On the release lever of a server power supply, the thumb would press on a bare steel tongue. It needs a comfortable pad that goes on by hand and stays on. The tongue is 11 mm wide, 0.91 mm thick and 13 mm long, pointing down from a wider shoulder. It has a window 4 mm wide and 3 mm high, whose lower edge is 4 mm above the tongue's tip. The thumb pushes square on the outer face with about 8 N. Behind the tongue a mains plug's body begins 3.3 mm from that outer face. The pad sits beside warm exhaust air, near 55 °C, and must not feed a flame. 200,000 are needed each year.

PC-ABS V0, moulded, meets the flame and temperature needs. The cap is a sleeve 14 mm wide that slides up the tongue to the shoulder. Its back is two lips 1.15 mm thick, which end 2.25 mm behind the tongue's outer face and so clear the plug by about 1 mm.

A barb 0.6 mm high drops into the window and catches its lower edge. It sits on a finger freed by two slits, 1.2 mm thick, with 7 mm from root to catch. Snapping on strains it by 1.5 × 1.2 × 0.6 / 7² = 2.2%, once.

The barb's catch lies on the parting plane, so the two mould halves form it without a slide; walls have 0.5° of draft each way. Four ribs 0.5 mm proud give grip and leave the finger free. Thumb force goes straight through the front wall into the tongue.

The model, in CadQuery:

```python
"""Thumb cap. A ribbed pad that slides up the thumb tab; origin on the tab's outer face, at the barb's catch."""

import math

import cadquery as cq

LATCH_T = 0.91
THUMB_W = 11
SHOULDER_Z = 34
BARB_Z, BARB_W, BARB_H, BARB, CAP_W, CAP_H, CAP_LIP = 25, 4, 3, 0.6, 14, 13, 1.1


def cap_slits():
    """They free the springy finger that carries the cap's barb."""
    flare = 2 * CAP_H * math.tan(math.radians(0.5))
    x = (BARB_W + 0.2) / 2
    return (
        cq.Workplane("XY", origin=(0, 0, SHOULDER_Z - BARB_Z - 2 - CAP_H))
        .pushPoints([(-x, -0.8), (x, -0.8)])
        .rect(1.1 + flare, 2 + flare)
        .extrude(CAP_H, taper=0.5)
    )


slot = LATCH_T + 0.24
depth = slot + CAP_LIP + 1.5
profile = (
    cq.Sketch()
    .push([(0, slot + CAP_LIP - depth / 2)])
    .rect(CAP_W, depth)
    .reset()
    .vertices()
    .fillet(0.5)
    .reset()
    .push([(-5.7, -1.5), (-3.7, -1.5), (3.7, -1.5), (5.7, -1.5)])  # grip ribs
    .rect(1, 1)
    .reset()
    .push([(0, slot / 2 - 0.05)])
    .rect(THUMB_W + 0.15, slot, mode="s")
    .reset()
    .push([(0, 2 - 0.05)])
    .rect(THUMB_W - 3, 4, mode="s")
    .reset()
    .push([(0, -0.05)])
    .rect(BARB_W + 0.2, 0.5, mode="s")  # thins the finger
    .reset()
    .clean()
)

below = (
    cq.Workplane("XY", origin=(0, 0, SHOULDER_Z - BARB_Z - CAP_H))
    .rect(2 * CAP_W, 2 * CAP_W)
    .extrude(-CAP_H)
)

barb = (
    cq.Workplane("YZ")
    .polyline([(-0.5, 0), (BARB, 0), (BARB, 0.4), (-0.5, BARB_H)])
    .close()
    .extrude(BARB_W / 2 - 0.6, both=True)
)

result = (
    cq.Workplane("XY")
    .placeSketch(profile)
    .extrude(SHOULDER_Z - BARB_Z - 0.05, taper=0.5)
    .mirror("XY", union=True)
    .cut(below)
    .cut(cap_slits())
    .union(barb)
)
```
